Mechanical end stop for the turning axis of a large robot.

- Hangs from the rotating frame, 275 mm from the axis, in a blind bore of 48 mm diameter and 50 mm depth that opens downward. A 16 mm hole leads to the bore's floor from above.
- Strikes a cast lug on the fixed base. The lug's top lies 109 mm below the frame's face, the base itself 163 mm below it. The lug is 60 mm wide; contact may begin no earlier than 170 degrees from the middle of the travel, where the lug stands at 180.
- Must bear the drive's peak of 10,000 N m without bending. In a crash it may bend, but must spare frame and base, and be renewed on site.
- 1,200 a year, plus spares.

The lug's face is flat, so at contact the lever is 275 x cos 9.6° = 271 mm. Peak torque puts 10,000 / 0.271 = 37 kN on the pin, about 125 mm below the frame. The tightest section is the 44 mm neck just under the frame: 37 kN x 116 mm / 8,360 mm³ gives about 510 MPa. Mild steel would yield at half of that, so it is quenched and tempered 42CrMo4, with some 650 MPa.

The bending moment falls toward the tip, so the pin tapers from 44 to 32 mm. The slim tip also sets the angle: half the lug and half the pin make 46 mm, which is 9.6 degrees at this radius, so contact comes at 170.4 degrees.

At 140 mm below the face the pin overlaps the lug by 31 mm and clears the base by 23.

The shank is ground 0.08 mm over its bore and pressed in. Nothing else holds it, so a drift through the upper hole knocks a bent pin out. For that it has to drop 50 mm, and a new pin, 190 mm long, has to get under the bore. Over the plain base they would have only 23 and 163.

So the base's designer is asked for a slot from the rim inward to 250 mm from the axis, 54 mm wide and 46 mm deep. One of the hollows round the rim already has that width and depth, and only has to run on from 284 mm. The base is hollow inside there, up to 16 mm below its top, so its core has to give way too and leave at least 12 mm of iron under and beside the slot. Without this slot the pin can't be renewed on site.

The slot makes the gap 209 mm. With the frame turned to it, the old pin drops out whole; one that is bent too far for the slot is first cut off under the frame. The new pin slides in under its bore with 19 to spare. This leaves no room for a press, so on site the pin goes up chilled in liquid nitrogen, which shrinks its shank by some 0.09 mm, into a warmed bore.

The part in build123d (millimetres):

```python
"""Stop pin, drawn tip up: z = 0 is the frame's face, the shank lies below it, and +z points down in the robot."""

from build123d import *

def up(z, x=0, y=0): return Plane((x, y, z), (1, 0, 0), (0, 0, 1))


def moved(plane, place):
    return Plane(place.location * plane.location)


STOP_SHANK = (48, 50)
STOP_R = (STOP_SHANK[0] + 0.08) / 2
STOP_PIN = [(STOP_R - 1.5, -STOP_SHANK[1]), (STOP_R, 1.5 - STOP_SHANK[1]), (STOP_R, 1), (22, 9), (22, 65), (16, 100), (16, 138), (14, 140), (0, 140), (0, -STOP_SHANK[1])]


def turned(plane, section, mode=Mode.ADD):
    """Revolves a half section of (r, z) or (r, z, corner radius) about the plane's axis."""
    with BuildSketch() as half:
        with BuildLine():
            Polyline([p[:2] for p in section], close=True)
        make_face()
        for r, z, *radius in section:
            if radius:
                fillet(half.vertices().sort_by_distance((r, z, 0))[0], radius[0])
    revolve(moved(Plane.XZ, plane) * half.face(), Axis(plane.origin, plane.z_dir), mode=mode)


def each(features):
    """Seats, flats and holes one by one, whether they are given singly, in lists or by name."""
    if isinstance(features, (dict, list)):
        return [one for some in (features.values() if isinstance(features, dict) else features) for one in each(some)]
    return [features]


def machine(*features):
    add([tool for feature in each(list(features)) for tool in feature.tools()], mode=Mode.SUBTRACT)


def revolved(section, *cuts):
    with BuildPart() as part:
        turned(up(0), section)
        if cuts:
            machine(*cuts)
    return part.part


result = revolved(STOP_PIN)
```
